This part carries 250 A from a flexible winding lead to the line terminal on top of a transformer bushing. Take the upper face of its collar as datum, with heights upward.

The collar is pulled up against a plastic bush with a 38 mm flange. The bush has a hexagon socket, 16.1 mm across flats and 17 mm deep from the datum, then a 16 mm round bore. A cap slides on the part in a 16 mm bore and must stop dead at 67 mm; its top, with a 12.5 mm hole, is at 71 mm. The cap squeezes a rubber ring onto the part between 32 and 53 mm, which keeps the oil in and the rain out. Above come two M12 nuts and a washer, up to 95 mm, then the M12 terminal, which has room for the part up to 117 mm.

The lead is 95 mm² stranded copper, about 13 mm across when bared, and comes from below. Everything passes a bore of 38.8 mm. The closing nut takes 13 Nm; the line pulls 500 N sideways at 134 mm. Oil below, weather above. Yearly need: 20,000.

A collar, a shank and a thread on one axis suit cold heading, and cold-worked C260 brass gains strength from it. The thread is rolled.

The 38 mm collar is 7 mm thick. Above it a hexagon, 16 mm across flats and 16 mm high, takes the nut's torque in the bush. The 15.9 mm shank is round and smooth for the rubber ring, guides the cap and ends in a shoulder at 67 mm, which is the cap's stop.

The M12 thread runs from 70 to 116.5 mm, so the terminal gets 21 mm of it. At 84 mm² it carries 3.0 A/mm². The line pull has a 63 mm lever above the cap: 32 Nm, or about 335 MPa at the thread root. I expect yield near 400 MPa, so this needs a test.

Below the collar a 19 mm barrel has a socket 13.5 mm wide and 18 mm deep, where the lead is brazed in. The collar must sit in a wet chill meanwhile, or the heat can soften the cold-worked shank and thread, and the 400 MPa is lost. The barrel's wall is 140 mm².

The part in FreeCAD (millimetres):

```python
"""Stem."""

import math

import FreeCAD as App
import Part
from FreeCAD import Vector

STEM_D, STEM_PITCH = 12, 1.75
HEIGHT = 478
NECK_LENGTH = 35
CAP_Z = 481
GUIDE_DEPTH = 26
STEM_LENGTH, STEM_CHAMFER, RUN_OUT = 116.5, 1, 3
SHANK_D, SHANK_PLAY = 16, 0.1  # the cap slides on it; the closing nut, at 13 Nm, draws the cap down onto its shoulder
FOOT_D, FOOT_T, SOCKET_D, SOCKET_L = 38, 7, 19, 20
LEAD_BORE = 13.5
LEAD_DEPTH = 18
DRIVE_H = 16  # a hexagon keeps it from turning, as the header forms no ribs
CUSHION_T = 3
STEM_Z = HEIGHT - NECK_LENGTH - CUSHION_T
SHANK_H = CAP_Z + GUIDE_DEPTH - STEM_Z
SOCKET_Z = -FOOT_T - SOCKET_L
BLANK_D = STEM_D - 0.65 * STEM_PITCH  # the thread is rolled from it


def outline(corners):
    """A face in the YZ plane from its corners: (y, z), or (y, z, radius) where the corner is rounded."""
    points = [Vector(0, corner[0], corner[1]) for corner in corners]
    bends = []  # where each corner starts, its middle and where it ends
    for i, corner in enumerate(corners):
        point = points[i]
        if len(corner) == 2:
            bends.append((point, point, point))
            continue
        radius = corner[2]
        back = (points[i - 1] - point).normalize()
        ahead = (points[(i + 1) % len(points)] - point).normalize()
        half = back.getAngle(ahead) / 2
        setback = radius / math.tan(half)
        middle = point + (back + ahead).normalize() * (radius / math.sin(half) - radius)
        bends.append((point + back * setback, middle, point + ahead * setback))

    edges = []
    for i, (start, middle, end) in enumerate(bends):
        if len(corners[i]) == 3:
            edges.append(Part.Arc(start, middle, end).toShape())
        edges.append(Part.LineSegment(end, bends[(i + 1) % len(bends)][0]).toShape())
    return Part.Face(Part.Wire(edges))


def turned(corners):
    """A solid of revolution about z, from the corners (r, z) of its half section."""
    return outline(corners).revolve(Vector(0, 0, 0), Vector(0, 0, 1), 360)


def stem_section():
    """From the floor of the lead's socket round the collar and up the shank, to where the thread begins."""
    foot, socket, bore, shank = FOOT_D / 2, SOCKET_D / 2, LEAD_BORE / 2, (SHANK_D - SHANK_PLAY) / 2
    return [(0, SOCKET_Z + LEAD_DEPTH + 1), (bore, SOCKET_Z + LEAD_DEPTH, 0.5), (bore, SOCKET_Z, 0.5), (socket, SOCKET_Z, 1),
            (socket, -FOOT_T, 1.5), (foot, -FOOT_T, 1.5), (foot, 0, 0.5), (shank, 0),
            (shank, SHANK_H, 0.3), (BLANK_D / 2, SHANK_H, 0.6), (BLANK_D / 2, SHANK_H + RUN_OUT)]


r = STEM_D / 2
stem = turned(stem_section() + [(r, SHANK_H + RUN_OUT), (r, STEM_LENGTH - STEM_CHAMFER), (r - STEM_CHAMFER, STEM_LENGTH), (0, STEM_LENGTH)])

corner_r = SHANK_D / 2 / math.cos(math.radians(30))
hexagon = [Vector(corner_r * math.cos(math.radians(60 * i)), corner_r * math.sin(math.radians(60 * i)), 0) for i in range(6)]
drive = Part.Face(Part.makePolygon(hexagon + hexagon[:1])).extrude(Vector(0, 0, DRIVE_H))

result = stem.fuse(drive).removeSplitter()
Part.show(result)
```
